This is the console on the housing of a pallet truck, where people read and switch it. It stays put when the cover shell is drawn off rearward.

Datum: the middle of the top plate's rear edge. Two M5 screws hold the console at 130 mm left and right, 12 mm back. The shell's upper edge is level to 33 mm back, then falls at 30°. Inside, the shell is 786 mm wide and ends 266 mm back; its rear corners are cut off from 127 mm back on, at 50° to the sides, and rounded to 18 mm where the cuts begin and end. Two ribs, 155 mm left and right, stiffen the console from below; their front ends reach 32 mm under the top plate and hook there.

On the slope, as one stands reading it, in mm right of the middle and down from the bend:

- display, cut-out 190 × 120, M4 at 206 × 100: (0, 135)
- isolator, 52 body, M4 at 54 × 54: (215, 170)
- 22 mm devices: (−185, 110), (−245, 110), (−215, 165), (185, 95), (255, 95)

Allow a 200 N push. 300 a year.

The console is a cover and an instrument panel in one, so I fold it from a single 2 mm DC01 sheet: a short level strip to screw down, one bend, and a slope of 30° that follows the shell. With ribs below, 2 mm is enough for a hand's push, and the 22 mm devices clamp well on it.

It is 784 mm wide, so 1 mm stays open to the shell on each side and the shell can be drawn off without scraping. The rear corners are trimmed to the shell's with the same gap.

All openings are cut by laser before bending. The display's is 191 × 121 mm and the isolator's 53 mm, each with 4.5 mm screw holes. The five devices have 22.3 mm holes. The two fixing holes are 6.5 mm for M5, which lets the console shift a little until its gap is even.

The part in OpenSCAD (millimetres):

```openscad
/*
Cover top: the console's sheet.

The middle of the top plate's rear edge, the brief's datum, lies at (0, 122, 1000).
y runs rearward, z up, and x to the left of someone who stands reading the console.
Places on the slope count from the middle of the bend: x to the reader's right, y up the slope.
*/

$fn = 96;
eps = 0.1;

HALF = 395;
TOP = 1000;
COLUMN = 122;
COVER = 2;
COVER_R = 20;
COVER_SIDE = 250;
COVER_END = 390;
COVER_CHAMFER = 50;
SLOPE_Y = 155;
SLOPE = 30;
COVER_TAB_Y = 134;
COVER_HOLE = 6.5;
COVER_TOP_SCREWS = [for (x = [-130, 130]) [x, COVER_TAB_Y]];
// on the slope
DISPLAY_AT = [0, -135];
DISPLAY_CUT = [190, 120];
DISPLAY_SCREWS = [206, 100];
CONSOLE_HOLES = [
    [-185, -110],  // Start button
    [-245, -110],  // Sounder
    [185, -95],    // Key switch
    [255, -95],    // Charging socket
    [-215, -165],  // Aerial
];
ISOLATOR_AT = [215, -170];
ISOLATOR_D = 52;
ISOLATOR_SCREWS = [54, 54];
CONSOLE_GAP = 1;
PANEL_HOLE = 22.3;

SCREW_HOLE = 4.5;
BEND_R = 2;  // inside the bend

COVER_CORNER = [HALF - (COVER_END - COVER_SIDE) * tan(COVER_CHAMFER), COVER_END];
inset = COVER + CONSOLE_GAP;

function corners_of(size, at = [0, 0]) =
    [for (a = [-1, 1], b = [-1, 1]) at + [a * size[0] / 2, b * size[1] / 2]];

// An arc of the bend, from the flat to the slope.
function bend_arc(r) =
    let (outer = BEND_R + COVER,
         centre = [SLOPE_Y - outer * tan(SLOPE / 2), TOP - outer])
    [for (k = [0 : 10]) centre + r * [sin(k * SLOPE / 10), cos(k * SLOPE / 10)]];

module drill(d, places) {
    for (p = places) translate(p) circle(d = d);
}

// The section of the bent sheet, y and z; its foot runs past the trimmed end.
module section() {
    foot = [COVER_END, TOP - (COVER_END - SLOPE_Y) * tan(SLOPE)];
    inner = bend_arc(BEND_R);
    polygon(concat(
        [[COLUMN + 0.5, TOP]],
        bend_arc(BEND_R + COVER),
        [foot, foot - COVER * [sin(SLOPE), cos(SLOPE)]],
        [for (k = [len(inner) - 1 : -1 : 0]) inner[k]],
        [[COLUMN + 0.5, TOP - COVER]]
    ));
}

// The room inside the shell, seen from above; it runs on past the column.
module cover_plan() {
    side = [HALF - inset, COVER_SIDE - inset * tan(COVER_CHAMFER / 2)];
    back = [COVER_CORNER[0] - inset * tan(45 - COVER_CHAMFER / 2), COVER_END - inset];
    r = COVER_R - inset;
    offset(r = r) offset(delta = -r)
        polygon([
            [side[0], 0], side, back,
            [-back[0], back[1]], [-side[0], side[1]], [-side[0], 0]
        ]);
}

// The sheet's outline and openings, square to the slope.
module slope_face() {
    difference() {
        // trimmed to the shell's chamfers
        mirror([0, 1]) scale([1, 1 / cos(SLOPE)]) translate([0, -SLOPE_Y]) cover_plan();

        translate(DISPLAY_AT)
            offset(r = 2) square([DISPLAY_CUT[0] - 3, DISPLAY_CUT[1] - 3], center = true);
        drill(SCREW_HOLE, corners_of(DISPLAY_SCREWS, DISPLAY_AT));
        drill(PANEL_HOLE, CONSOLE_HOLES);
        drill(ISOLATOR_D + 1, [ISOLATOR_AT]);
        drill(SCREW_HOLE, corners_of(ISOLATOR_SCREWS, ISOLATOR_AT));
    }
}

difference() {
    intersection() {
        rotate([90, 0, 90])
            linear_extrude(2 * HALF, center = true) section();
        translate([0, SLOPE_Y, TOP]) rotate([SLOPE, 0, 180])
            linear_extrude(100, center = true) slope_face();
    }
    translate([0, 0, TOP - COVER - eps])
        linear_extrude(COVER + 2 * eps) drill(COVER_HOLE, COVER_TOP_SCREWS);
}
```
